The deck of a pallet truck needs a cover around the foot of its steering tiller that keeps dust and fingers out and carries a key switch; 120 are needed a year. From the tiller's axis, the 76 mm round tiller column comes up through it, a red battery-disconnect knob of 46 mm diameter stands 70 mm forward and 250 to the right with its top 42 mm above the cover's base, and the key switch sits 4 back and 106 to the right, needing a 22 mm hole and 38 mm of depth. M5 screws hold the cover 22 back and 108 forward, each 358 to either side; its front must end within 158 mm of the axis, the opened battery lid leans back on it, and the hall's temperature varies by 15 °C either way.

A wide, shallow shell at 120 a year suits vacuum forming: one raised tool, then trimming and routing. I use black HDPE, 3 mm thick, which bends under a knock instead of cracking.

The heights follow what is inside. The middle rises to 75 mm, which gives the key switch its depth. The wings are 42 mm high, with trays sunk 20 mm into them. The disconnect knob stands in one of these, its top level with the wing, so it can be grabbed but isn't easily struck. Its hole is 50 mm, so the cover goes on over the knob. The column has 2 mm all round.

The walls lean by 7° or more, only the upper rim of the round hollow in the back by 5°, and the main edges are well rounded, so that the sheet draws evenly and leaves the tool. Two ribs and a round hollow complete the shape.

The screws stand 716 mm apart. Over 15 °C HDPE grows by about 1.6 mm on that length, so the holes are 6.6 mm for M5.

CAD program (build123d, mm):

```python
"""Console. x runs forward and y to the left, from a point 668 ahead of the tiller's axis."""

import math
from build123d import *

CLEAR = {3: 3.4, 4: 4.5, 5: 5.5, 6: 6.6, 8: 9.0, 10: 11.0, 12: 13.5}
SIDES = (-1, 1)
HOOD_Y = 373.5
CONSOLE_WALL, CONSOLE_WING, CONSOLE_HUMP, CONSOLE_TRAY = 3, 42, 75, 20
CONSOLE_EDGE = [(-784, -112), (-716, -HOOD_Y), (-514, -HOOD_Y)]
CONSOLE_SCREWS = [(x, s * 358) for x in (-690, -560) for s in SIDES]
CONSOLE_SLOPE, CONSOLE_DIAL = 40, (-74, 38, 27)  # the run of its back; y, height and radius of the round hollow there
CONSOLE_FALL = 0.18  # of its two ribs
DISCONNECT, KEY = (-598, -250), (-672, -106)
PIVOT = (-668, 0, 1049)
ADD = Mode.ADD
CUT = Mode.SUBTRACT


def corners_of(size, at=(0, 0), r=None):
    return [(at[0] + a * size[0] / 2, at[1] + b * size[1] / 2, *([r] if r else [])) for a, b in ((-1, -1), (1, -1), (1, 1), (-1, 1))]


def mirrored(half, axis=1):
    """A whole outline from the corners of one half; axis is the coordinate that changes sign."""
    return half + [tuple(-v if k == axis else v for k, v in enumerate(c)) for c in half[::-1]]


def outline(corners, plane=Plane.XY):
    """A sketch from corners (u, v) or (u, v, radius)."""
    points, stations = [Vector(c[0], c[1]) for c in corners], []
    for k, (corner, p) in enumerate(zip(corners, points)):
        if len(corner) < 3 or not corner[2]:
            stations.append((p, None, p))
            continue
        a, b = (points[k - 1] - p).normalized(), (points[(k + 1) % len(points)] - p).normalized()
        half, r = math.acos(a.dot(b)) / 2, corner[2]
        stations.append((p + a * (r / math.tan(half)), p + (a + b).normalized() * (r / math.sin(half) - r), p + b * (r / math.tan(half))))
    edges = []
    for (start, middle, end), (following, _, _) in zip(stations, stations[1:] + stations[:1]):
        if middle is not None:
            edges.append(Edge.make_three_point_arc(start, middle, end))
        if (following - end).length > 1e-6:
            edges.append(Edge.make_line(end, following))
    return plane * Face(Wire(edges))


def inset(corners, t, closed=True):
    """The corners moved t to the left of their run (inward, if they go anticlockwise), radii following."""
    points, out = [Vector(c[0], c[1]) for c in corners], []
    for k, (corner, p) in enumerate(zip(corners, points)):
        a, b = (p - points[k - 1]).normalized(), (points[(k + 1) % len(points)] - p).normalized()
        if not closed:
            a, b = (b, b) if k == 0 else (a, a) if k == len(points) - 1 else (a, b)
        q = p + Vector(-a.Y - b.Y, a.X + b.X) * (t / (1 + a.dot(b)))
        out.append((q.X, q.Y, *([corner[2] - t * math.copysign(1, a.cross(b).Z)] if len(corner) > 2 else [])))
    return out


def prism(corners, z0, z1, plane=Plane.XY, mode=ADD):
    extrude(outline(corners, plane.offset(z0)), z1 - z0, dir=plane.z_dir, mode=mode)


def block(x0, x1, y0, y1, z0, z1, r=None, mode=ADD):
    prism(corners_of((x1 - x0, y1 - y0), ((x0 + x1) / 2, (y0 + y1) / 2), r), z0, z1, mode=mode)


def disc(d, z0, z1, at=((0, 0),), plane=Plane.XY, mode=ADD):
    extrude([plane.offset(z0) * Pos(*p) * Face(Wire.make_circle(d / 2)) for p in at], z1 - z0, dir=plane.z_dir, mode=mode)


def hole(d, z0, z1, at=((0, 0),), plane=Plane.XY):
    disc(d, z0, z1, at, plane, CUT)


def facing(point, out, x_dir=None):
    return Plane(point, x_dir=x_dir, z_dir=out)


def console_body(wall):
    """The console's outside, or with a wall its tool; z = 0 is the flange's underside."""
    def mound(corners, z0, z1, run, mode=ADD):
        slope = run / abs(z1 - z0)
        grow = (wall if mode == ADD else -wall) * (math.hypot(1, slope) - slope)
        loft([outline(inset(corners, grow + run * k), Plane.XY.offset(z - wall)) for k, z in enumerate((z0, z1))], ruled=True, mode=mode)

    def soften(z, r):
        fillet([e for e in part.edges() if abs(e.bounding_box().min.Z - z + wall) < 0.01 and e.bounding_box().size.Z < 0.01], r - wall)

    wings = mirrored([(-776, -110, 90), (-716, -338, 80), (-522, -338, 26)])
    hump = mirrored([(-758, -105, 50), (-716, -160, 50), (-566, -160, 40)])
    back = mirrored([(-782, -150, 50), (-620, -150, 50)])
    ribs = [[(x, s * y, 16) for x, y in [(-604, 104), (-540, 104), (-526, 276), (-563, 276)][::s]] for s in SIDES]
    trays = [[(x, s * y, r) for x, y, r in [(-700, 178, 22), (-548, 178, 22), (-548, 308, 22), (-680, 308, 50)][::s]] for s in SIDES]
    with BuildPart() as part:
        mound(wings, CONSOLE_WALL, CONSOLE_WING, 10)
        for tray in trays:
            mound(tray, CONSOLE_WING, CONSOLE_WING - CONSOLE_TRAY, 8, CUT)
        soften(CONSOLE_WING, 8)
        mound(hump, CONSOLE_WING - 8, CONSOLE_HUMP, 24)
        soften(CONSOLE_HUMP, 12)
        mound(back, CONSOLE_WALL, CONSOLE_HUMP - 8, CONSOLE_SLOPE)
        for s, foot in zip(SIDES, ribs):  # a rib falls from the hump to each front corner
            with BuildPart() as rib:
                mound(foot, CONSOLE_WING - CONSOLE_TRAY - 4, CONSOLE_HUMP + 8, 9)
                split(bisect_by=facing((0, s * 120, CONSOLE_HUMP - 2), (0, s * CONSOLE_FALL, 1)).offset(-wall), keep=Keep.BOTTOM)
                fillet(rib.faces().filter_by(GeomType.PLANE).sort_by(Axis.Z)[-1].edges(), 5 - wall)
        y, z, r = CONSOLE_DIAL
        rise = CONSOLE_HUMP - 8 - CONSOLE_WALL
        with Locations(Vector(back[0][0] + CONSOLE_SLOPE * (z - CONSOLE_WALL) / rise, y, z) + Vector(-rise, 0, CONSOLE_SLOPE).normalized() * 2 * r):
            Sphere(math.hypot(r, 2 * r) + wall, rotation=(90, 0, 0), mode=CUT)
        if wall:
            block(CONSOLE_EDGE[0][0] - 20, CONSOLE_EDGE[-1][0] + 20, -HOOD_Y - 20, HOOD_Y + 20, -20, 0)
        else:
            prism(mirrored(CONSOLE_EDGE), 0, CONSOLE_WALL)
    return part.part


CONSOLE_HOLES = [(80, PIVOT[:2]), (50, DISCONNECT), (22.4, KEY)] + [(CLEAR[6], p) for p in CONSOLE_SCREWS]

outside, inside = console_body(0), console_body(CONSOLE_WALL)
with BuildPart() as part:
    add(outside)
    add(inside, mode=CUT)
    for d, at in CONSOLE_HOLES:
        hole(d, 0, CONSOLE_HUMP, [at])

result = part.part
```
